An operator sets our instrument with three push keys in a row, and you have the key itself. All three are the same. Zero is the top of the switch under it, at rest.

The switch's plunger is 3.5 mm across, moves 0.3 mm and takes 1.6 N. The front panel's inner face is at +2 mm and its outer face at +4 mm. The opening in it is 12.5 mm square with 1.25 mm corners. Neighbouring keys are 16 mm away, centre to centre, and the LCD begins 9 mm from the key's centre.

The key is laid into the panel from behind, before the switches go in. It must not fall out of the front, rattle far or hold the switch down when panel and switch heights vary by a few tenths. Its face should be level with the panel. Requirement: 9,000 a year, three for each instrument.

What matters is height: the key must reach the panel's face without ever preloading the switch. It is a polycarbonate moulding 4 mm high, so its face is level with the panel at rest.

A rim 14 mm square and 1.6 mm thick keeps it behind the 12.5 mm opening. Between rim and panel there is 0.4 mm of play, which takes up the scatter in heights. The rim leaves 2 mm to the next key and to the LCD.

The button is 12 mm square, with 0.25 mm a side in the opening and 1 degree of draft. Even pushed right to one side, the rim still overlaps by 0.5 mm.

The back is cored 2 mm deep, so the face is 2 mm thick and sinks far less than a solid key would. A post a little over 2 mm across stays in the middle and bears on the plunger. At its root it is 2.4 mm, thicker than the face, so a faint sink mark can show in the middle of the key; a fine texture on the face helps to hide it.

The part in build123d (millimetres):

```python
"""Key."""

from build123d import *

UP = (Align.CENTER, Align.CENTER, Align.MIN)
PLASTIC = 2
KEY_W = 12
KEY_RIM = 1.6
KEY_PLAY = 0.4

with BuildPart() as key:
    with BuildSketch():
        RectangleRounded(KEY_W + 2, KEY_W + 2, 2)
    extrude(amount=KEY_RIM)
    with BuildSketch(Plane.XY.offset(KEY_RIM)):
        RectangleRounded(KEY_W, KEY_W, 1)
    extrude(amount=KEY_PLAY + PLASTIC, taper=1)
    with BuildSketch():
        RectangleRounded(KEY_W - 3, KEY_W - 3, 1)
    extrude(amount=PLASTIC, taper=2, mode=Mode.SUBTRACT)
    Cone(1.1, 1.2, PLASTIC, align=UP)  # bears on the switch
    fillet(key.edges().filter_by_position(Axis.Z, PLASTIC - 0.1, PLASTIC + 0.1), 0.4)

result = key.part
```
